First gear of a micro servo's reduction, on the motor shaft.

- Datum: the motor's front face, z along the shaft, mm.
- Shaft: 1.0 across, ends at z 2.35. It has no flat or key.
- Driven wheel: 28 teeth, module 0.3, 20° pressure angle, profile shift -0.55; axis 5.25 away, face from z 1.3 to 2.1, floating about 0.25 axially. The ratio must be 4:1.
- Room: a deck at z 0.9 below, another wheel at z 3.85 above.
- Motion: up to 26,000 rpm, both ways; 1.6 mN m at stall.
- Greased, dry gearbox with moulded axle seats, so centres vary by some hundredths.
- 300,000 a year.

A 4:1 ratio against 28 teeth means seven teeth. So few would be heavily undercut, and the wheel's shift of -0.55 asks for +0.55 here to hold the 5.25 mm centres; that thickens the roots as well. The tips end at 2.93 mm, and 0.02 mm comes off the tooth thickness so that the mesh stays free when the centres vary.

The load is small: 1.6 mN m at a 1.05 mm pitch radius is 1.5 N. Free-cutting brass carries that and turns and hobs quickly from bar.

With no key on the shaft, the bore is reamed to 0.985 mm for a press fit, leaving 0.35 mm of metal under the tooth roots. The pinion is 1.3 mm long and ends flush with the shaft tip, so it covers the 0.8 mm wheel with 0.25 mm to spare on each side and stays clear of the deck.

CAD program (CadQuery, mm):

```python
"""Motor pinion; z counts from its lower face, which sits 1.05 above the motor's front face."""

from math import acos, cos, degrees, hypot, pi, radians, sin, tan
import cadquery as cq

MODULE, PRESSURE_ANGLE = 0.3, 20
SHIFT, TIP_CUT = 0.55, 0.1  # pinions shifted out and topped
BACKLASH = 0.02  # off each gear's teeth, so that they run free on moulded centres
PINION_ROOT_R = 0.1  # fillets at the teeth's roots
FAST_PINION = 7  # teeth: this pinion
MOTOR_PINION_L, MOTOR_PINION_BORE = 1.3, 0.985


def polar(radius, angle):
    return radius * cos(radians(angle)), radius * sin(radians(angle))


def tip_d(teeth):
    return MODULE * (teeth + 2 + 2 * SHIFT) - TIP_CUT


def gear(teeth, length):
    """Involute spur gear with a tooth on +x."""
    angle = radians(PRESSURE_ANGLE)
    pitch_r = MODULE * teeth / 2
    base_r, tip_r, root_r = pitch_r * cos(angle), tip_d(teeth) / 2, pitch_r - MODULE * (1.25 - SHIFT)
    thickness = MODULE * (pi / 2 + 2 * SHIFT * tan(angle)) - BACKLASH

    def half_angle(r):
        roll = acos(min(1, base_r / r))
        return degrees(thickness / (2 * pitch_r) + tan(angle) - angle - tan(roll) + roll)

    radii = [base_r + (tip_r - base_r) * (k / 4) ** 1.5 for k in range(5)]
    lower = [polar(r, -half_angle(r)) for r in radii]
    upper = [polar(r, half_angle(r)) for r in reversed(radii)]
    tooth = (
        cq.Workplane("XY")
        .moveTo(0, 0)
        .lineTo(*lower[0])
        .spline(lower[1:], includeCurrent=True)
        .threePointArc((tip_r, 0), upper[0])
        .spline(upper[1:], includeCurrent=True)
        .close()
        .extrude(length)
    )

    body = cq.Workplane("XY").circle(root_r).extrude(length)
    for k in range(teeth):
        body = body.union(tooth.rotate((0, 0, 0), (0, 0, 1), 360 * k / teeth))
    return (
        body.edges("|Z")
        .filter(lambda e: hypot(e.Center().x, e.Center().y) < (root_r + base_r) / 2)
        .fillet(PINION_ROOT_R)
    )


bore = cq.Workplane("XY").circle(MOTOR_PINION_BORE / 2).extrude(MOTOR_PINION_L)

result = gear(FAST_PINION, MOTOR_PINION_L).cut(bore)
```
